At the end of each test a solenoid must bring a ramp into the path of a passing tappet, and the ramp must vanish again when the current stops. Design that ramp.

Datum: the drive plate's face, with y and z from the crank's axis.

- The plate has M3 threads at y = 20, z = -73 and -63.
- The solenoid's 3 mm pin comes through the plate at y = -22, z = -66, and rises 7 mm above its face. The solenoid gives 3 N at first and 30 N closed. It has no return spring, so this part must push it back.
- The tappet's greased head, 14 mm across, passes on a radius of 75 mm, from +y to -y. It stands 4 mm from the plate and must be pushed to 13 mm.
- With the solenoid off, nothing may touch the head.
- 600 a year.

Ramp, hinge and return spring can be one flat strip, screwed down at one end. Stainless spring steel 301, 0.38 mm thick, is laser cut and needs no bending: the pin makes the slope.

The pin acts 42 mm from the screws. Lifting a 20 mm wide strip 7 mm there takes about 5 N, which also returns the plunger. The stress is 3 x 193,000 x 7 x 0.38 / (2 x 42²) = 440 MPa in the full width, and 440 x 20 / 13.2 = 670 MPa across the two screw holes, which hard-rolled 301 bears at one lift a test.

The free end runs on to 65 mm from the screws. There the slope has raised it to about 13 mm, just what the tappet needs, so full travel should be proved on the first drives.

The strip is 75 mm long and centred at z = -68, where its width lies under the head's curved path. At rest it lies flat on the plate, over 3 mm clear of the head. The corners are rounded to 2 mm.

CAD program (build123d, mm):

```python
"""Tongue, lying flat: x is the brief's y, y = 0 lies at the brief's z = -68, and z = 0 is the plate's face."""

from build123d import *

TONGUE_T = 0.38
TONGUE_W = 20
TONGUE_Y = (-45, 30)
TONGUE_SCREWS = [(20, -5), (20, 5)]
CLEAR = {2: 2.4, 3: 3.4, 4: 4.5, 5: 5.5}

with BuildPart() as tongue:
    with BuildSketch():
        with Locations((sum(TONGUE_Y) / 2, 0)):
            RectangleRounded(TONGUE_Y[1] - TONGUE_Y[0], TONGUE_W, 2)
        with Locations(*TONGUE_SCREWS):
            Circle(CLEAR[3] / 2, mode=Mode.SUBTRACT)
    extrude(amount=TONGUE_T)

result = tongue.part
```
